Three joints of a desktop arm need the same end fitting, which turns a tube into a hinge. Origin on the hinge pin, x along the tube.

- Tube 15 outside, ending at x 12. A 3 mm spring pin, parallel to the hinge, enters it at x 19.
- M4 hinge pin in two 624 bearings (4 × 13 × 5) with a 3 mm spacer between them: 13 wide in all.
- Two of the joints have a fork, 14.6 wide inside, and 13.2 between the bosses that meet the bearings' inner rings; its floor is at least 10 mm from the pin, and its cheeks reach 9 mm from the pin on the tube's side.
- At one joint a heel in the fork, standing in from the floor to 9.4 mm from the pin, stops the fold. It bears, with 220 N, on a flat from x 0, y 9 to x 13, y 7.
- In work the pin carries up to 80 N, and about 230 N against that stop.
- A flat lead, 3.6 wide, leaves the tube beside the pin on the −y side.

600 a year, indoors.

The clamp decides how this PETG print lies: it stands on the collar's mouth, so that the hoop pull runs along the layers.

That leaves the bearing seats lying across the layers, where a hard press would split them. They are reamed to 12.97 for a light press, both in one jig. The knuckle is 13 wide with a 9 mm radius, which leaves 2.5 of wall round the bearings and fits the fork; toward the end of the tube's bore the wall thins to 1.75. Its sides are the flats that the heel meets.

The collar, 19.6 across, starts at x 10, beyond the cheeks. It holds 14 mm of tube and closes by a 1 mm slit with one M3 screw and a trapped nut. A slot 4.4 wide lets the lead out.

The model, in build123d:

```python
"""Tube end. The pin runs along Z, the tube along X; the clamp's lug is on +Y and the lead's way on -Y."""

import math
from build123d import *

PUSH = 0.2  # play round nuts and tenons
LEAD_IN = 0.4
PRESS = 0.08  # interference of a bearing on the crush ribs of a seat that is printed upright; printed holes come out 0.1 to 0.2 tighter still
RIB_W, RIB_H, RIB_PITCH = 2.6, 0.3, 5.2
REAMED_PRESS = 0.03  # interference in a seat that is printed lying, and reamed
REAMED_L, RUN_OUT = 3.7, 0.25  # how deep it is reamed; from there to its shoulder a recess lets drill and reamer run out
RELIEF, GUIDE = 0.5, 0.6  # between a pair of bearings: room beside the shields, and play round the spacer that the bore centres
END_PLAY = 0.2  # one seat of a pair is deeper by this, so that clamping the inner rings doesn't load the balls
LEDGE = 0.25  # flat of a shoulder that is printed overhead; a 45 degree cone carries it
M3_HOLE = 3.4
M3_HEAD_ROOM = 6.2
PIVOT_BEARING = (4, 13, 5)  # 624: bore, outside, width
AXLE_BEARING = (8, 22, 7)  # 608
BASE_BEARING = (20, 32, 7)  # 6804
PIVOT_W, AXLE_W, BASE_W = (sizes[2] for sizes in (PIVOT_BEARING, AXLE_BEARING, BASE_BEARING))
PIVOT_LIP = 10.6
NUT = {2: (4, 1.6, 2.2), 3: (5.5, 2.4, 4), 4: (7, 3.2, 5), 8: (13, 6.8, 9.2)}  # across flats, height, height with nylon ring
SHORT_SPACER = (4.3, 8, 3)
TUBE_PIN_D = 3
TUBE_PIN_AT = 7
TUBE_D = 15
KNUCKLE_R = 9
FLANK = Vector(0, KNUCKLE_R), Vector(13, 7)  # from the knuckle into the collar
KNUCKLE_W = 2 * PIVOT_W + SHORT_SPACER[2]
COLLAR_D, COLLAR_FROM, COLLAR_TO, TUBE_STOP = 19.6, 10, 26, 12
LUG_W, LUG_L, LUG_TOP = 9.6, 14, 15.7
LUG_SCREW, LUG_SINK = (19.5, 11), 1.3
SLIT = 1
LEAD_WAY_W, LEAD_WAY_FROM = 4.4, 8.5
UP = (Align.CENTER, Align.CENTER, Align.MIN)
DOWN = (Align.CENTER, Align.CENTER, Align.MAX)


def seat(diameter, depth, lip=None):
    """Room for a bearing or tube, from z = 0 down: lead-in, seat and shoulder. With a lip it is printed overhead, and a cone runs in to that bore."""
    r = diameter / 2
    outline = [(0, 0), (r + LEAD_IN, 0), (r, -LEAD_IN), (r, -depth)]
    if lip:
        outline += [(r - LEDGE, -depth), (lip / 2, -depth - (r - LEDGE - lip / 2))]
    with BuildPart(mode=Mode.PRIVATE) as room:
        with BuildSketch(Plane.XZ):
            Polygon(*outline, (0, outline[-1][1]), align=None)
        revolve(axis=Axis.Z)
    return room.part


def bearing_seat(sizes, deeper=0, lip=None):
    """A seat whose crush ribs take up the scatter of the print, so that the bearing is pushed in with no machining"""
    r, depth = (sizes[1] - PRESS) / 2, sizes[2] + deeper
    with BuildPart(mode=Mode.PRIVATE) as room:
        with BuildSketch(Plane.XZ):
            Polygon((0, 0), (r + RIB_H, 0), (r + RIB_H, RIB_H - depth), (r, -depth), (0, -depth), align=None)
        revolve(axis=Axis.Z)
        with PolarLocations(r, 2 * round(math.pi * r / RIB_PITCH), 180 / (2 * round(math.pi * r / RIB_PITCH))):
            Box(4 * RIB_H, RIB_W, 3 * depth, mode=Mode.SUBTRACT)
        add(seat(2 * r, depth, lip))
    return room.part


def reamed_seat(sizes, deeper=0):
    """A seat that is printed lying: its wall is stretched across the layers, so it is reamed to a light press"""
    depth = sizes[2] + deeper
    with BuildPart(mode=Mode.PRIVATE) as room:
        add(seat(sizes[1] - REAMED_PRESS, depth))
        with Locations((0, 0, -depth)):
            Cylinder(sizes[1] / 2 + RUN_OUT, depth - REAMED_L, align=UP)
    return room.part


def bearing_pair(sizes, lip, between, lying=False):
    """Room for two bearings and the spacer between them, from z = 0 up; unless both seats are printed lying, the lower one is printed overhead."""
    guide, width = between[1] + GUIDE, 2 * sizes[2] + between[2]
    with BuildPart(mode=Mode.PRIVATE) as room:
        Cylinder(guide / 2, width, align=UP)
        with Locations(Plane.XY.offset(width)):
            add(reamed_seat(sizes) if lying else bearing_seat(sizes))
            Cylinder(lip / 2, sizes[2] + RELIEF, align=DOWN)
        with Locations(-Plane.XY):
            add(reamed_seat(sizes, END_PLAY) if lying else bearing_seat(sizes, END_PLAY, guide))
            if lying:
                Cylinder(lip / 2, sizes[2] + RELIEF, align=DOWN)
    return room.part


def nut_section(size, turn=0):
    with BuildSketch(mode=Mode.PRIVATE) as section:
        RegularPolygon((NUT[size][0] + PUSH) / 2, 6, major_radius=False, rotation=turn)
    return section.sketch


def nut_pocket(size, depth, turn=0):
    """Room that keeps a nut from turning, from z = 0 down."""
    with BuildPart(mode=Mode.PRIVATE) as room:
        extrude(nut_section(size, turn), amount=-depth)
    return room.part


with BuildPart() as end:
    with BuildSketch(Plane.YZ.offset(COLLAR_FROM)):
        Circle(COLLAR_D / 2)
    extrude(amount=COLLAR_TO - COLLAR_FROM)
    chamfer(end.faces().sort_by(Axis.X)[0].edges(), 1)
    with BuildSketch():
        Circle(KNUCKLE_R)
        Polygon(*[(point.X, -point.Y) for point in FLANK], *reversed(FLANK), align=None)
    extrude(amount=KNUCKLE_W / 2, both=True)
    with BuildSketch() as lug:
        Polygon((COLLAR_TO, 0), (COLLAR_TO, LUG_TOP), (COLLAR_TO - LUG_L + 1, LUG_TOP), (COLLAR_TO - LUG_L - 1, 0), align=None)
        fillet(lug.vertices().group_by(Axis.Y)[-1].sort_by(Axis.X)[0], 1.5)
    extrude(amount=LUG_W / 2, both=True)
    with Locations(Plane.YZ.offset(COLLAR_TO)):  # seat of the 15 tube
        add(seat(TUBE_D, COLLAR_TO - TUBE_STOP, TUBE_D / 2), mode=Mode.SUBTRACT)
    with Locations((COLLAR_TO, 0)):
        Box(LUG_L + 1, LUG_TOP, SLIT, align=(Align.MAX, Align.MIN, Align.CENTER), mode=Mode.SUBTRACT)
    with BuildSketch():  # the servo lead's way out of the tube
        Polygon((TUBE_STOP + 1, 1), (LEAD_WAY_FROM, -4), (LEAD_WAY_FROM - 2, -COLLAR_D / 2 - 1), (TUBE_STOP + 1, -COLLAR_D / 2 - 1), align=None)
    extrude(amount=LEAD_WAY_W / 2, both=True, mode=Mode.SUBTRACT)
    with Locations((0, 0, -KNUCKLE_W / 2)):  # seats for two 624 bearings
        add(bearing_pair(PIVOT_BEARING, PIVOT_LIP, SHORT_SPACER, lying=True), mode=Mode.SUBTRACT)
    with Locations((TUBE_STOP + TUBE_PIN_AT, 0)):  # for the tube's pin
        Cylinder(TUBE_PIN_D / 2, COLLAR_D, align=DOWN, mode=Mode.SUBTRACT)
    with Locations((*LUG_SCREW, 0)):
        Hole(M3_HOLE / 2)
        with Locations((0, 0, LUG_W / 2 - LUG_SINK)):
            Cylinder(M3_HEAD_ROOM / 2, COLLAR_D, align=UP, mode=Mode.SUBTRACT)
        with Locations((0, 0, LUG_SINK - LUG_W / 2)):
            add(nut_pocket(3, COLLAR_D), mode=Mode.SUBTRACT)

result = end.part
```
